Design the body of a fanless 4.4 kW servo motor. It holds the stator, joins two end brackets and sheds about 260 W into 40 C air. Datum: mounting face, z rearward, y up from the axis.

- Bracket faces: z = 20 and 174.5. Spigots 160.98 (front) and 157.98 (rear), 6.5 long, with O-rings.
- M10 bolts at both ends, radius 92, at 30, 120, 210 and 300 degrees, reaching up to 24 mm in. One 4 mm dowel each end, radius 89, 63.5 degrees, 6 deep.
- Steel stator: 160.3 across, z = 44 to 149. It must not turn under 71.1 N m at 100 C.
- Connector pedestal: foot 50 × 56 at y = 88.7, centred on z = 146; M3 screws on a 31.75 square about z = 149, 6.2 deep.
- Lead grommet 20 × 14 at z = 158. M4 earth screw at x = -15, z = 145.

Stay within a 180 square. 6,000 a year.

The outside is one constant section but for the seat on top, so the frame is extruded in 6063-T6, sawn and faced to 154.5. The section is a cross, 178 across, with twelve fin gaps in each side and the four bolt cores drawn in.

The bore is turned to 160, which makes the stator 0.3 tight: 0.3 / 160 × 70,000 = 131 MPa mean hoop stress. Aluminium's extra growth over 80 K takes 0.15 of it, and the rest still holds far more than 71.1 N m. Fin roots leave 4.8 of wall. Behind z = 149 the bore steps to 157, a shoulder that sets the stator's depth.

Shrinking pulls the finned section oval, so the spigot seats, 161 and 158, are bored afterwards. Each has a lead-in for its O-ring. A 0.3 deep milled seat on top stays free of paint, so that pedestal and earth terminal touch metal. The M10 threads run 27 deep.

The frame can't shed the 260 W by itself. Its outside, fins included, is about 0.17 m2, and still air and radiation take some 10 W/m2K: at 100 C that is 0.17 × 10 × 60 = 102 W, 158 W short. The rest must leave through the front bracket, so the motor's full rating needs a painted aluminium plate of 550 × 550 × 15, bare where the bracket seats, or a machine that cools as well. This is asked of the machine's designer, and the motor's data sheet must give the plate's size beside the rating. The plate can't be much thicker: the belt on the motor's pulley starts 19.5 in front of the mounting face. The plate's two sides, 0.6 m2, shed 158 W at 26 K above the air, which leaves 34 K for the way there, some 6 K of it within the plate.

The part in CadQuery (millimetres):

```python
"""Frame."""

import math
import cadquery as cq

SPIGOT_L = 6.5
LEAD_IN = 0.5
FRAME_FRONT, FRAME_REAR = 20, 174.5
FRAME_HALF, ARM_HALF, BEVEL = 89, 55.5, 12  # a cross with bevelled inner corners
PLATE_HALF, CHANNEL_W, CHANNEL_DEEP = 29, 5, 9  # plate face and the two grooves beside it
RIB_PITCH, RIB_DEEP, RIB_GAP = 1.6, 0.5, 1.2
LAND_RIBS, LEDGE_RIBS, BEVEL_RIBS = 10, 11, 8
FIN_GAPS, FIN_PITCH, FIN_GAP, FIN_FIRST, FIN_ROOT_R, FIN_DEEP = 12, 7.5, 4.5, 33, 85, 13  # side fins
STATOR_D, REAR_BORE = 160, 157
FRONT_SPIGOT_D, REAR_SPIGOT_D = 161, 158  # the brackets' seats are bored last, true to the stator's bore, since shrinking draws the frame oval
BOLT_R = 92
BOLT_ANGLES = (30, 120, 210, 300)
BOLT_TAPPED = 27
BOLT_CORE = 8.5
DOWEL_R = 89
DOWEL_ANGLE = 63.5
DOWEL_D = 4
DOWEL_IN = 7
WINDOW_W, WINDOW_L, WINDOW_Z, WINDOW_R = 20, 14, 158, 5  # way for the phase leads
SEAT_DEEP, SEAT_PLAY = 0.3, 0.2  # milled seat, kept free of paint, for the pedestal and the earth terminal
SEAT_Y = FRAME_HALF - SEAT_DEEP
EARTH_X, EARTH_Z, EARTH_TAPPED, EARTH_DRILLED = -15, 145, 7.2, 8.3
STACK_Z = 44
LAMINATION_T = 0.5
LAMINATIONS = 210
STACK_L = LAMINATIONS * LAMINATION_T
STACK_END = STACK_Z + STACK_L
POWER = dict(z=149, holes=31.75)
PEDESTAL_W = 50
PEDESTAL_L = 56
PEDESTAL_SHIFT = 3
PEDESTAL_R = 4
PEDESTAL_TAPPED, PEDESTAL_DRILLED = 7, 7.8


def polar(r, angle):
    return r * math.cos(math.radians(angle)), r * math.sin(math.radians(angle))


def circle_of(r, angles):
    return [polar(r, a) for a in angles]


def square_of(side):
    return [(x * side / 2, y * side / 2) for x, y in ((1, 1), (-1, 1), (-1, -1), (1, -1))]


def lean(depth, angle):
    return depth * math.tan(math.radians(angle))


def turned(x, y, angle):
    """A place in the section, turned about Z."""
    return cq.Location((x, y, 0), (0, 0, 1), angle)


def round_piece(points):
    """A round piece about Z from its half section (radius, z)."""
    return cq.Workplane("XZ").polyline(points).close().revolve(360, (0, 0), (0, 1))


def blind(plane, places, d, face, way, depth, thread=0, tapped=0):
    """Drilled blind holes from the face at that z, running the way +1 or -1, with their thread at the major diameter."""
    mouth = [(thread / 2, -1), (thread / 2, tapped), (d / 2, tapped)] if thread else [(d / 2, -1)]
    points = [(0, -1), *mouth, (d / 2, depth), (0, depth + lean(d / 2, 20))]
    hole = round_piece([(r, face + way * z) for r, z in points]).val()
    return plane.pushPoints(places).eachpoint(lambda place: hole.moved(place), True)


def on_top(y, z):
    """A workplane on the socket side: its Z points away from the axis, its Y toward the flange."""
    return cq.Workplane(cq.Plane(origin=(0, y, z), xDir=(1, 0, 0), normal=(0, 1, 0)))


def rounded(w, l, r):
    return cq.Sketch().rect(w, l).vertices().fillet(r)


BOLTS, DOWEL = circle_of(BOLT_R, BOLT_ANGLES), [polar(DOWEL_R, DOWEL_ANGLE)]
FRAME_L = FRAME_REAR - FRAME_FRONT
front = cq.Workplane("XY", origin=(0, 0, FRAME_FRONT))


def at_end(edge):
    """Whether an edge along Z is at the outer end of an arm."""
    c = edge.Center()
    return max(abs(c.x), abs(c.y)) > FRAME_HALF - 1


def cross():
    """The frame's outline without ribs and fins, extruded."""
    quarter = [(FRAME_HALF, ARM_HALF), (ARM_HALF + BEVEL, ARM_HALF), (ARM_HALF, ARM_HALF + BEVEL), (ARM_HALF, FRAME_HALF)]
    outline = [(c * x - s * y, s * x + c * y) for c, s in ((1, 0), (0, 1), (-1, 0), (0, -1)) for x, y in quarter]
    return (
        front.polyline(outline).close().extrude(FRAME_L)
        .edges("|Z").filter(lambda e: not at_end(e)).fillet(3)
        .edges("|Z").filter(at_end).fillet(1.5)
    )


def rib_grooves():
    """The small grooves between the ribs."""
    ledge = [ARM_HALF + BEVEL + 2.4 + k * RIB_PITCH for k in range(LEDGE_RIBS)]
    slope = [(k - (BEVEL_RIBS - 1) / 2) * RIB_PITCH / math.sqrt(2) for k in range(BEVEL_RIBS)]
    land = [PLATE_HALF + CHANNEL_W + (k + 1) * RIB_PITCH for k in range(LAND_RIBS)]
    middle = ARM_HALF + BEVEL / 2
    corner = [*[turned(x, ARM_HALF, 0) for x in ledge], *[turned(ARM_HALF, y, -90) for y in ledge], *[turned(middle + s, middle - s, -45) for s in slope]]
    grooves = [turned(0, 0, a) * g for a in (0, 90, 180, 270) for g in corner]
    grooves += [turned(0, 0, a) * turned(s * x, FRAME_HALF, 0) for a in (0, 180) for s in (1, -1) for x in land]
    groove = (
        cq.Workplane("XY")
        .polyline([(0, -RIB_DEEP), (RIB_GAP * 0.6, RIB_DEEP * 0.2), (-RIB_GAP * 0.6, RIB_DEEP * 0.2)])
        .close()
        .extrude(FRAME_L)
        .val()
    )
    return front.pushPoints(grooves).eachpoint(lambda place: groove.moved(place), True)


def spigot_seat(d, face, way):
    """Bored outline of a spigot's seat, from the O-ring's lead-in at the face at that z to its run-out."""
    r, end = d / 2, face + way * SPIGOT_L
    return [(r + LEAD_IN, face), (r, face + way), (r, end), (r - LEAD_IN, end + way * LEAD_IN)]


FRONT_SPIGOT_SEAT, REAR_SPIGOT_SEAT = spigot_seat(FRONT_SPIGOT_D, FRAME_FRONT, 1), spigot_seat(REAR_SPIGOT_D, FRAME_REAR, -1)
STATOR_SHOULDER = [(STATOR_D / 2, STACK_END), (REAR_BORE / 2, STACK_END)]
FRAME_BORE = [*FRONT_SPIGOT_SEAT, *STATOR_SHOULDER, *REAR_SPIGOT_SEAT[::-1]]
SEAT_W, SEAT_L = PEDESTAL_W + 2 * SEAT_PLAY, PEDESTAL_L + SEAT_PLAY + 2  # it runs out at the frame's rear end
SEAT_Z = POWER["z"] - PEDESTAL_SHIFT - PEDESTAL_L / 2 - SEAT_PLAY + SEAT_L / 2

# the extrusion
frame = cross()
channels = (
    front.rarray(2 * PLATE_HALF + CHANNEL_W, 2 * FRAME_HALF, 2, 2)
    .rect(CHANNEL_W, 2 * CHANNEL_DEEP)
    .extrude(FRAME_L)
    .edges("|Z")
    .fillet(2)
)
frame = frame.cut(channels)
for k in range(FIN_GAPS):
    y = FIN_FIRST - k * FIN_PITCH
    deep = min(FRAME_HALF - math.sqrt(FIN_ROOT_R**2 - y**2), FIN_DEEP)
    frame = frame.cut(front.pushPoints([(FRAME_HALF, y), (-FRAME_HALF, -y)]).slot2D(2 * deep, FIN_GAP).extrude(FRAME_L))
frame = frame.cut(rib_grooves())
frame = frame.cut(front.pushPoints(BOLTS).circle(BOLT_CORE / 2).extrude(FRAME_L))

# the bore and the holes in both ends
frame = frame.cut(round_piece([(0, FRAME_FRONT), *FRAME_BORE, (0, FRAME_REAR)]))
for face, way in ((FRAME_FRONT, 1), (FRAME_REAR, -1)):
    threads = cq.Workplane("XY", origin=(0, 0, face)).pushPoints(BOLTS).circle(10 / 2).extrude(way * BOLT_TAPPED)
    frame = frame.cut(threads).cut(blind(cq.Workplane("XY"), DOWEL, DOWEL_D, face, way, DOWEL_IN))

# the socket side
frame = frame.cut(on_top(SEAT_Y, SEAT_Z).placeSketch(rounded(SEAT_W, SEAT_L, PEDESTAL_R + SEAT_PLAY)).extrude(SEAT_DEEP))
frame = frame.cut(on_top(SEAT_Y, WINDOW_Z).placeSketch(rounded(WINDOW_W, WINDOW_L, WINDOW_R)).extrude(-15))
frame = frame.cut(blind(on_top(SEAT_Y, POWER["z"]), square_of(POWER["holes"]), 2.5, 0, -1, PEDESTAL_DRILLED, 3, PEDESTAL_TAPPED))
frame = frame.cut(blind(on_top(SEAT_Y, EARTH_Z), [(EARTH_X, 0)], 3.3, 0, -1, EARTH_DRILLED, 4, EARTH_TAPPED))

result = frame
```
